A 510 g battery pack in a robotic mower stands upright between a hatch below and a holder above, and must not rattle when the mower drives over roots. Each end face of the pack measures 37.2 x 93 mm with 9 mm corners, and 2 mm is left between it and the flat surface opposite; measured from the middle of the face, the pack's leads leave the upper end within a circle of 11 mm, and the plug already on them passes a 14 mm hole. One cushion is needed at each end, 40,000 a year, in a dry space, and it has to stay on the pack when the pack is pulled out.

The gap varies with several mouldings, so the cushion must be soft and start thicker than the gap. I take 3 mm foam, squeezed by a third to fill the 2 mm. The pack's weight, 5 N on about 2,900 mm², adds less than 2 kPa.

The outline is 34.2 x 90 mm with 8 mm corners. That keeps it 1.5 mm inside the pack's edge, so it does not catch when the pack slides in. A 14 mm hole in the middle clears the leads by 1.5 mm all round. Both ends use the same piece, so there is one die and no wrong way to fit it.

It is die-cut from self-adhesive sheet and stuck to the pack, so it comes out with it.

The part in FreeCAD (millimetres):

```python
"""Battery pad."""

import FreeCAD as App
import Part
from FreeCAD import Vector

BATTERY = (37.2, 93, 69)
PAD = 3


def oblong(x, y, length, width, radius, height):
    """A box centred on (x, y), with its upright edges rounded."""
    box = Part.makeBox(length, width, height, Vector(x - length / 2, y - width / 2, 0))
    upright = [e for e in box.Edges if abs(e.CenterOfMass.z - height / 2) < 1e-6]
    return box.makeFillet(radius, upright)


def make_battery_pad():
    """Foam, drawn uncompressed; the middle hole passes the pack's plug."""
    pad = oblong(0, 0, BATTERY[0] - 3, BATTERY[1] - 3, 8, PAD)
    hole = Part.makeCylinder(7, PAD + 2, Vector(0, 0, -1))
    return pad.cut(hole)


result = make_battery_pad()
Part.show(result)
```
